This is the body's half of a drone's plug-in arm coupling; 900 a year. Lengths run inward from its mouth.

- Load: a rotor lifts with 145 N, 556 mm outside the mouth.
- The arm's spigot is 49.92 mm across and 60 long; its 58 mm flange seats on the mouth. A nut, M62 × 1.5, draws it in and reaches 11 mm back.
- A yoke holds the inner end from 100 to 136 mm, in a 54.7 mm bore with a stop at 136. One 3.2 mm rivet enters from above at 112.
- Between nut and yoke, thin shells of 55 mm inside diameter are bonded on.
- A 4 × 4 × 28 key on top, centred at 56, must reach in to radius 23.3 and take the arm's twist.
- An M3 screw enters from above at 20.
- An O-ring of 1.5 mm cord, in a groove of the spigot 47.5 mm across, seals in the bore at 8.
- A connector plate, 49.8 mm across, has its back at 71. It goes in through the mouth, and its leads leave inward.

Rain reaches the mouth.

Bending is worst where the yoke lets go: 145 N × 0.656 m = 95 N·m. A tube of 54.6 mm outside and 50 mm inside has a section modulus of 4,740 mm³, so it sees 20 MPa. 6061 carries that easily, and the shells' bore leaves 0.2 mm for adhesive.

I turn it from thick tube and bore it from end to end. The wall stays even, and the leads have a free way inward. Only a narrow step, 47 mm across, interrupts the bore at 71 mm, as the connector plate's seat. In the yoke the bore opens to 51.5 mm.

The mouth grows to the 62 mm thread over 10.5 mm, which also gives the flange a broad face. A bevel, 51.2 mm across at the mouth, leads the spigot and its O-ring in. The 50 mm bore leaves the 1.5 mm cord 1.25 mm of room, and this squeeze keeps the rain out.

The key's slot passes right through the 2.3 mm wall, so the key can be dropped in from outside and bonded. An M3 thread and a 3.3 mm rivet hole lie in line with it on top.

The model, in build123d:

```python
"""Arm socket. Bored from end to end, so that its wall is even.

z = 0 is the mouth and z runs outward, so that lengths inward are negative; -x is up.
"""

from build123d import *

ON = (Align.CENTER, Align.CENTER, Align.MIN)
SKIN = 1
STUB_R = 28.5
YOKE_SEAT = 36
RIVET_HOLE = 3.3
BOND = 0.2
SPIGOT_D = 50
NUT_THREAD = 62
THREAD_L = 10.5
SOCKET_D, SOCKET_END, SOCKET_BORE, SOCKET_STOP, SOCKET_RIVET_AT = 2 * (STUB_R - SKIN - BOND), -136, 51.5, 47, -112
SOCKET_DEPTH = 71
NUT_D = 70
KEY_AT = -20
KEY_W, KEY_L, KEY_MIDDLE = 4, 28, -56  # DIN 6885 A
KEYWAY_W, KEYWAY_DEPTH = KEY_W + 0.1, 1.8
KEYWAY_R = SPIGOT_D / 2 - KEYWAY_DEPTH
SOCKET_SHANK = [(SOCKET_D - 1, SOCKET_END), (SOCKET_D, SOCKET_END + 1), (SOCKET_D, -THREAD_L), (NUT_THREAD - 2, -THREAD_L), (NUT_THREAD, 1 - THREAD_L)]  # diameter, length
SOCKET_MOUTH = [(NUT_THREAD, -1), (NUT_THREAD - 2, 0)]
SOCKET_FRONT = [(SPIGOT_D + 1.2, 0), (SPIGOT_D, -1.6), (SPIGOT_D, -SOCKET_DEPTH), (SOCKET_STOP, -SOCKET_DEPTH)]
SOCKET_REAR = [(SOCKET_STOP, -SOCKET_DEPTH - 2), (SPIGOT_D, -SOCKET_DEPTH - 3.5), (SPIGOT_D, SOCKET_END + YOKE_SEAT - 4),
               (SOCKET_BORE, SOCKET_END + YOKE_SEAT - 6), (SOCKET_BORE, SOCKET_END)]


def lathe_section(*rows):
    """Half the section of a round piece, from rows of diameter and height."""
    with BuildSketch(Plane.XZ) as section:
        Polygon(*[(d / 2, z) for d, z in rows], align=None)
    return section.sketch


KEY_PLANE = Plane((-KEYWAY_R, 0, 0), x_dir=(0, 0, 1), z_dir=(-1, 0, 0))  # the floor of the spigot's keyway; its x runs along the arm


def key_outline(width):
    with BuildSketch() as slot:
        with Locations((KEY_MIDDLE, 0)):
            SlotOverall(KEY_L + width - KEY_W, width)
    return slot.sketch


slot = KEY_PLANE.offset(1) * key_outline(KEYWAY_W)
with BuildPart() as socket:
    revolve(lathe_section(*SOCKET_SHANK, *SOCKET_MOUTH, *SOCKET_FRONT, *SOCKET_REAR), Axis.Z)
    extrude(slot, KEY_W, mode=Mode.SUBTRACT)
    with Locations(Location((0, 0, KEY_AT), (0, -90, 0))):
        Cylinder(3 / 2, NUT_D, align=ON, mode=Mode.SUBTRACT)  # M3
    with Locations(Location((0, 0, SOCKET_RIVET_AT), (0, -90, 0))):
        Cylinder(RIVET_HOLE / 2, NUT_D, align=ON, mode=Mode.SUBTRACT)

result = socket.part
```
